The tail rotor of a small model helicopter overhangs its bearings on a thin shaft. A plastic gear beside it drives the rotor directly, through dogs, so the shaft itself carries little torque.

Datum: the rotor-side face of the first bearing.
- Bearings: 2 x 6 x 2.5 mm, from 0 to 2.5 and from 9.5 to 12 mm inward.
- Outward, the gear's bore is 2.52 mm from 0.6 to 8.5 mm, then steps to 2.1 mm. The gear must not slip or creep.
- The rotor's hub, with a 2.03 mm bore, runs from 11.5 to 19.5 mm and must come off without tools for the gear.
- The rotor's thrust, 0.6 N, pushes toward the bearings.
- End float: 0.3 mm at most.
- A tail strike puts 5 N across the shaft at the rotor's middle.
- 6,500 rpm, in dust and damp. 30,000 a year.

A tail strike sets the strength. Its 5 N act 16.75 mm outside the first bearing's middle, which makes 84 N mm, or 107 MPa in a 2 mm shaft. Steel C45, turned and hardened to 48 HRC, takes that with ease, and the journals are ground afterwards for the bearings.

A stretch 8.5 mm long beside the first bearing is left thicker and knurled to 2.6 mm. It does three jobs. The knurl bites into the gear's 2.52 mm bore, its outer shoulder stops the gear at the right depth, and its inner shoulder passes the rotor's thrust to the bearing's inner ring.

Two grooves, 0.5 mm wide and 1.5 mm at the bottom, take E-clips. One begins 0.1 mm beyond the second bearing. Its clip has another 0.1 mm of play in the groove, so the shaft floats by 0.2 mm. The other lies directly outside the rotor's hub. With that clip off, the rotor slides away and the gear stays put. The shaft is 37.5 mm long and oiled against rust.

CAD program (FreeCAD, mm):

```python
"""Tail shaft. The gear stops on one shoulder of its knurled middle, and the other takes the thrust to the bearing. An E-clip at each end keeps it together.
z runs inward, away from the rotor, and the first bearing's rotor-side face lies at z = 0.5."""

import FreeCAD as App
import Part
from FreeCAD import Vector

TAIL_TUBE = (0.5, 12.5)
TAIL_SHAFT_D = 2
TAIL_SHAFT_X = (-20.5, 17)
TAIL_ROTOR_X = -15
TAIL_HUB_L = 8
KNURL_D = 2.6
KNURL_START = -8
CLIP = (1.5, 4, 0.4)
CLIP_GROOVE = 0.5
TAIL_FLOAT = 0.1

TAIL_HUB_X = (TAIL_ROTOR_X - TAIL_HUB_L / 2, TAIL_ROTOR_X + TAIL_HUB_L / 2)
TAIL_GROOVES = (TAIL_HUB_X[0] - CLIP_GROOVE, TAIL_TUBE[1] + TAIL_FLOAT)  # where each begins

(start, end), r, big = TAIL_SHAFT_X, TAIL_SHAFT_D / 2, KNURL_D / 2
part = Part.makeCylinder(r, end - start, Vector(0, 0, start))
part = part.makeChamfer(0.3, [e for e in part.Edges if isinstance(e.Curve, Part.Circle)])
part = part.fuse(Part.makeCylinder(big, TAIL_TUBE[0] - KNURL_START, Vector(0, 0, KNURL_START))).removeSplitter()
for x in TAIL_GROOVES:
    groove = Part.makeCylinder(big, CLIP_GROOVE, Vector(0, 0, x))
    groove = groove.cut(Part.makeCylinder(CLIP[0] / 2, CLIP_GROOVE, Vector(0, 0, x)))
    part = part.cut(groove)

result = part.removeSplitter()
Part.show(result)
```
